A pallet wrapper follows its load with a lying rubber wheel, which rolls along the load's side. Design the upright shaft that carries this wheel. Heights count from the wheel's middle at its lowest setting.

- Wheel: ball bearings with a bore of 16, hub from -37 to 37. It is held from below by a washer of 30 with an M8 screw, and from above by a bought collar, 12 high.
- Guide: a steel boss with a bore of 16.03, from 101.5 to 233.5, with an M8 clamping screw.
- A knob with an M8 by 16 stud goes on top. With it, the operator raises the wheel by up to 50 mm to suit the load.

The wheel presses on the load with about 70 N, and corners knock it with perhaps 500. Hands, dust and damp film reach the shaft. 400 a year.

Wheel and boss both want a diameter of 16, so a plain bar without shoulders is enough. It can then slide through the boss and be clamped at any height.

The worst bending is at the boss's lower end. A knock of 500 N on a 101.5 lever gives 50,750/(π × 16³/32) = 126 N/mm². C45 bar takes this with room to spare, and the clamping screw marks it less than it would mild steel.

The bar is 274 long, from the hub's lower face to 3.5 above the boss, so the knob stays clear at the lowest setting. Above the wheel's collar there are 52 mm to the boss, which gives the adjustment.

It is sawn, chamfered by 0.8 to enter the bearings, and tapped M8 by 20 at both ends. Zinc plating keeps it from rusting where it slides.

The model, in OpenSCAD:

```openscad
// Feeler shaft. Here z counts from the floor, and the wheel's middle at its lowest setting is at z = 113.

$fn = 96;

FEELER_Z = 113;
FEELER_HUB = 74;
FEELER_SHAFT = 16;
FEELER_TOP = 350;

M8_PITCH = 1.25;
LEAD_IN = 0.8;
M8_END = [8, 20];
FEELER_FOOT = FEELER_Z - FEELER_HUB / 2;
eps = 0.01;

function drill_tip(d) = d / 2 / tan(59);

// A blind tapped hole: the thread, and three pitches of core hole with the drill's point.
module blind(d, thread, pitch) {
    core = round((d - pitch + 0.01) * 10) / 10;
    deep = thread + 3 * pitch;
    rotate_extrude()
        polygon([
            [0, -eps], [d / 2, -eps], [d / 2, thread],
            [core / 2, thread], [core / 2, deep], [0, deep + drill_tip(core)]
        ]);
}

// A round bar that stands on z = 0, with a chamfer at both ends.
module bar(d, length, lead) {
    rotate_extrude()
        polygon([
            [0, 0], [d / 2 - lead, 0], [d / 2, lead],
            [d / 2, length - lead], [d / 2 - lead, length], [0, length]
        ]);
}

difference() {
    translate([0, 0, FEELER_FOOT])
        bar(FEELER_SHAFT, FEELER_TOP - FEELER_FOOT, LEAD_IN);
    translate([0, 0, FEELER_FOOT])
        blind(M8_END[0], M8_END[1], M8_PITCH);
    translate([0, 0, FEELER_TOP])
        mirror([0, 0, 1])
            blind(M8_END[0], M8_END[1], M8_PITCH);
}
```
